A fuse tube is hinged to a toggle below it, and a latch keeps the two straight until the fuse melts. The part wanted here sits on the tube's lower end and makes both connections. Positions are mm outward and upward from the centre of the tube's mouth.
- Tube: 24.9 mm in diameter up to a shoulder at 32, with a 23.1 mm groove at 22.
- Toggle: 5 mm pin at (-31, 11) across a 16 mm channel. A 30° stop dog points at the pin from behind, its tip 7 mm from the pin's centre and its flanks 25° above and 5° below square to the tube.
- Fold: 32°, stopped both ways. The straight stop takes about 6 N·m when the holder's fall ends.
- Latch: on an axle at (-41, -3), two 1.5 mm catches, 15.2 mm over both, hold it at (-33.6, -3.8) against 178 N.
- Two 4 mm pegs at height 22 reach into the groove. Springs push each up with 37 N, 19 mm from the mid-plane.
- Outdoor use, 20,000 a year.

A ring for the tube, a hinge eye, two stops and a latch toe have to keep their places relative to each other, so I make them one investment casting. Brass casts well in thin walls and doesn't rust. The tube's bore and the holes for pin and pegs are machined afterwards.

The ring is 30 mm outside and bored to 25 mm, which leaves 0.1 mm for glue. Its wall is only 2.5 mm, so bosses reach out to 17 mm on both sides and give each peg 4.5 mm of brass.

A 7 mm lug leads to the eye. Eye and toe are 15.4 mm wide: that fills the channel with 0.3 mm of play each side, and the toe meets both catches.

Two teeth, 62° apart, leave 32° of fold round the 30° dog. They reach 10 mm from the pin and overlap the dog by 3 mm. The straight stop is also 15.4 mm wide: 6 N·m / 8.5 mm = 700 N, on 46 mm², is 15 MPa.

The part in CadQuery (millimetres):

```python
"""Lower ferrule."""

import math

import cadquery as cq

CAST_R = 0.6
FOLD = 32
MOUTH, KNUCKLE, AXLE = cq.Vector(60, 19), cq.Vector(29, 30), cq.Vector(19, 16)  # from the toggle's own pivot; the part is drawn from the mouth
CHANNEL_W = 16
KNUCKLE_R = 6.5
RUNNING_HOLE = 5.1
WEB_ANGLE = 65
DOG_SECTOR, TOOTH_R = 30, 10  # the toggle's stop, between two teeth of the lug
SPIGOT_D = 25
FERRULE_D = 30
LOWER_FERRULE_Z, LUG_Z, LUG_W, LUG_PLAY = (3, 32), (8.5, 28), 7, 0.3
PEG_Z = 22
PEG_D = 4
PEG_BOSS_D = 8
PEG_BOSS_Y = 17
LATCH_ARM = 3.7
TOE_TIP = 1.1


def polar(length, angle):
    return cq.Vector(length * math.cos(math.radians(angle)), length * math.sin(math.radians(angle)))


def on_latch(along, out):
    """A point measured from the latch's axle: toward the knuckle, and out toward the tube."""
    return polar(along, LATCH_ANGLE) + polar(out, LATCH_ANGLE - 90)


DOG_ANGLE = WEB_ANGLE + 90
LATCH_ANGLE = math.degrees((KNUCKLE - AXLE).getAngle(cq.Vector(1, 0)))

eye, span = KNUCKLE - MOUTH, (KNUCKLE - AXLE).Length
shut, folded = DOG_ANGLE + DOG_SECTOR, DOG_ANGLE - FOLD

ferrule = (
    cq.Workplane("XY", origin=(0, 0, LOWER_FERRULE_Z[0]))
    .circle(FERRULE_D / 2)
    .extrude(LOWER_FERRULE_Z[1] - LOWER_FERRULE_Z[0])
    .edges("%CIRCLE")
    .chamfer(0.8)
)

lug = (
    cq.Workplane("XZ")
    .polyline([
        eye + polar(KNUCKLE_R, -70),
        (-20, LUG_Z[0]),
        (0, LUG_Z[0]),
        (0, LUG_Z[1]),
        (-20, LUG_Z[1]),
        eye + polar(TOOTH_R, folded),
        eye,
    ])
    .close()
    .extrude(LUG_W / 2, both=True)
)
lug_root = cq.selectors.BoxSelector(
    (-FERRULE_D / 2 - 0.5, -LUG_W / 2 - 0.5, LUG_Z[0] - 0.5),
    (-FERRULE_D / 2 + 1, LUG_W / 2 + 0.5, LUG_Z[1] + 0.5),
    boundingbox=True,
)
ferrule = ferrule.union(lug).edges(lug_root).fillet(2 * CAST_R)

# this tooth takes the end of the fall, so it is as wide as the eye
half_width = CHANNEL_W / 2 - LUG_PLAY
knuckle = cq.Workplane("XZ").moveTo(eye.x, eye.y).circle(KNUCKLE_R).extrude(half_width, both=True)
tooth = (
    cq.Workplane("XZ")
    .polyline([
        eye,
        eye + polar(TOOTH_R, shut),
        eye + polar(TOOTH_R, shut + 20),
        eye + polar(KNUCKLE_R, shut + 65),
    ])
    .close()
    .extrude(half_width, both=True)
)
# the toe that the latch's catches hold
axle = AXLE - MOUTH
toe = (
    cq.Workplane("XZ")
    .polyline([
        axle + on_latch(LATCH_ARM, KNUCKLE_R - TOE_TIP),
        axle + on_latch(LATCH_ARM, KNUCKLE_R),
        axle + on_latch(span, KNUCKLE_R),
        axle + on_latch(span - KNUCKLE_R + 1, 0),
    ])
    .close()
    .extrude(half_width, both=True)
)
ferrule = ferrule.union(knuckle.union(tooth).union(toe))

peg_boss = (
    cq.Workplane("XZ", origin=(0, 0, PEG_Z))
    .circle(PEG_BOSS_D / 2)
    .extrude(PEG_BOSS_Y, both=True)
)
boss_x, boss_z = PEG_BOSS_D / 2 + 1, PEG_BOSS_D / 2 + 1
near_root = cq.selectors.BoxSelector(
    (-boss_x, -PEG_BOSS_Y + 0.5, PEG_Z - boss_z),
    (boss_x, -FERRULE_D / 2 + 2, PEG_Z + boss_z),
    boundingbox=True,
)
far_root = cq.selectors.BoxSelector(
    (-boss_x, FERRULE_D / 2 - 2, PEG_Z - boss_z),
    (boss_x, PEG_BOSS_Y - 0.5, PEG_Z + boss_z),
    boundingbox=True,
)
ferrule = ferrule.union(peg_boss).edges(near_root + far_root).fillet(CAST_R)

spigot = cq.Workplane("XY").circle(SPIGOT_D / 2).extrude(LOWER_FERRULE_Z[1] + 1)
running_hole = (
    cq.Workplane("XZ")
    .moveTo(eye.x, eye.y)
    .circle(RUNNING_HOLE / 2)
    .extrude(CHANNEL_W, both=True)
)
peg_hole = (
    cq.Workplane("XZ", origin=(0, 0, PEG_Z))
    .circle(PEG_D / 2)
    .extrude(PEG_BOSS_Y + 1, both=True)
)

result = ferrule.cut(spigot).cut(running_hole).cut(peg_hole)
```
